Twelve turns of a finger knob must raise a nut by 9 mm against 35 to 100 N in a variable capacitor, and the setting must hold by itself. Heights are from the housing's top face: a thrust bearing, 8 mm in bore and 16 mm outside, lies flush there and takes the downward pull; an 8 mm hole continues from 5 to 8 mm below, where the housing's roof ends, and the screw may lift against that roof by 0.5 mm at most; the bronze nut, threaded M8 × 0.75 over 19 mm, travels between 42 and 14 mm below; and above, a coupler of 6.35 mm bore starts at 2.5 mm, with an M5 set screw at 7.25 mm, though a motor with a quarter-inch coupling may replace it. Forced with 0.3 N·m at either end of travel, the screw sees about 540 N, up or down; it runs in air, and 3,000 are needed yearly.

A lead of 0.75 mm on 8 mm gives an angle of 1.8°, far below the friction angle, so the nut can't drive the screw back. Stainless 303 turns cleanly, needs only passivating, and runs well in bronze.

A collar, 11.5 mm across and 2.5 mm thick, sits on the bearing and carries the pull. Below it a 7.97 mm journal runs in the bearing and the housing's hole. A circlip groove just under the roof limits lift to 0.3 mm. The groove's wall takes 540 N / 4.5 mm² = 120 MPa, and 1.4 mm of journal is left below to back it.

The thread runs from 13 to 47 mm below the collar, so the whole nut stays engaged over the stroke. A 6.8 mm relief ends it. This is the weakest section in tension, at 540 / 36 = 15 MPa. A centre in the lower end supports the bar while it is turned.

The top is a control shaft, 6.32 mm across and 9 mm long. Its 8 mm flat lets a set screw drive it without slipping.

The part in CadQuery (millimetres):

```python
"""Lead screw."""

import cadquery as cq
from math import radians, tan

LOOSE = 0.2
CLIP_GROOVES = {8: (7.6, 0.9), 10: (9.6, 1.1)}  # DIN 471: diameter, width
SHAFT_D, SHAFT_PLAY, SHAFT_FLAT = 6.35, 0.03, 2.7  # quarter-inch control shaft; axis to flat
SCREW_D = 8
SCREW_L, JOURNAL_L, RELIEF_D, RELIEF_L, CENTRE_L = 47, 10.5, 6.8, 2.5, 2
SCREW_COLLAR_D, SCREW_COLLAR_H, STUB_L = 11.5, 2.5, 9
HOUSING_ROOF = 8
FLAT_L = 8
EDGE = 0.3  # broken edges
SCREW_CLIP_Z = -HOUSING_ROOF - LOOSE - CLIP_GROOVES[SCREW_D][1]


def groove(root, width, z):
    """What a grooving tool takes from a shaft, from z upward."""
    return cq.Workplane("XY", origin=(0, 0, z)).circle(root).circle(root / 2).extrude(width)


screw = (
    cq.Workplane("XY", origin=(0, 0, -SCREW_L))
    .circle(SCREW_D / 2)
    .extrude(SCREW_L - JOURNAL_L - RELIEF_L)
    .faces("<Z")
    .edges()
    .chamfer((SCREW_D - RELIEF_D) / 2)
)
screw = (
    screw.union(cq.Workplane("XY").circle(RELIEF_D / 2).extrude(-(JOURNAL_L + RELIEF_L)))
    .union(cq.Workplane("XY").circle((SCREW_D - SHAFT_PLAY) / 2).extrude(-JOURNAL_L))
    .cut(groove(*CLIP_GROOVES[SCREW_D], SCREW_CLIP_Z))
    .union(cq.Workplane("XY").circle(SCREW_COLLAR_D / 2).extrude(SCREW_COLLAR_H))
    .union(cq.Workplane("XY").circle((SHAFT_D - SHAFT_PLAY) / 2).extrude(SCREW_COLLAR_H + STUB_L))
    .faces(">Z")
    .edges()
    .chamfer(EDGE)
)
flat = cq.Workplane(
    "XY", origin=(SHAFT_FLAT + SHAFT_D / 2, 0, SCREW_COLLAR_H + STUB_L - FLAT_L)
).box(SHAFT_D, SHAFT_D, FLAT_L, centered=(True, True, False))
centre = cq.Solid.makeCone(  # 60 degree centre
    CENTRE_L * tan(radians(30)), 0, CENTRE_L, pnt=cq.Vector(0, 0, -SCREW_L)
)

result = screw.cut(flat).cut(cq.Workplane(obj=centre))
```
